A slotted plastic link on a starter solenoid pulls the tip of the pinion fork. A coil spring round the link must press that tip against the slot's outer end, yet let it slide if the pinion jams. The part wanted passes the spring's force through the slot to the tip.
- Link: 12 mm wide, 6.4 mm thick, with a through slot 5.8 mm wide and 17 mm long.
- Spring: 15.8 mm outside, 1.1 mm wire, 8 to 27 N.
- Fork tip: 5 mm wide, 12 mm long in the slot; it must keep at least 3 mm to slide.
- The part goes in after link and spring are in place, without tools or fasteners, and must not slip out sideways or let the spring wander.
- It works in the drive housing, with grease and some damp. 200,000 are needed each year.

A strip laid across the slot can carry the spring on both sides of the link and press the tip in the middle. It is 1 mm DC01 steel, pressed in a progressive die and zinc plated. Being thin, it leaves 17 − 12 − 1 = 4 mm of slot, less a little for the rounded corners.

The ends are bent up into a U, 16.8 mm inside, which holds the 15.8 mm spring central. The legs are 5.4 mm tall, so the clip passes through the 5.8 mm slot on edge; a quarter turn then sets it square.

The waist is 5.5 mm wide and slides in the slot. Beside it the strip widens to 6.8 mm, too wide for the slot. These shoulders stand 6.8 mm apart, straddle the 6.4 mm link and stop the clip slipping out.

At 27 N, half the load at the spring's mean radius of 7.35 mm bends the waist with about 99 Nmm: 108 MPa.

The model, in CadQuery:

```python
"""Spring retainer."""

import cadquery as cq

PLAY = 0.2
LINK_T = 6.4
CLIP_T, CLIP_W, CLIP_SPAN, CLIP_LEG, CLIP_R = 1, 4.4, 16.8, 5.4, 0.5
CLIP_WAIST, CLIP_HIP, CLIP_HIP_L = 5.5, 6.8, 1.5  # the retainer's shoulders straddle the link


def mirrored(*corners):
    return [*corners, *[(-u, v) for u, v in reversed(corners)]]


def stirrup(span, thickness, radius, leg, width):
    """A strip that is bent to a U."""
    inner = (
        cq.Workplane("XY", origin=(0, 0, thickness))
        .box(width, span, leg, centered=(True, True, False))
        .edges("|X and <Z")
        .fillet(radius)
    )
    return (
        cq.Workplane("XY")
        .box(width, span + 2 * thickness, leg, centered=(True, True, False))
        .edges("|X and <Z")
        .fillet(radius + thickness)
        .cut(inner)
    )


def retainer_outline(reach):
    """Corners of the strip, to that distance on each side of its waist."""
    notch = LINK_T / 2 + PLAY
    half = mirrored(
        (CLIP_WAIST / 2, notch),
        (CLIP_HIP / 2, notch),
        (CLIP_HIP / 2, notch + CLIP_HIP_L),
        (CLIP_W / 2, CLIP_SPAN / 2 - CLIP_T),
        (CLIP_W / 2, reach),
    )
    return half + [(-x, -y) for x, y in half]


outline = cq.Workplane("XY").polyline(retainer_outline(CLIP_SPAN)).close().extrude(CLIP_LEG)

result = stirrup(CLIP_SPAN, CLIP_T, CLIP_R, CLIP_LEG, 2 * CLIP_HIP).intersect(outline)
```
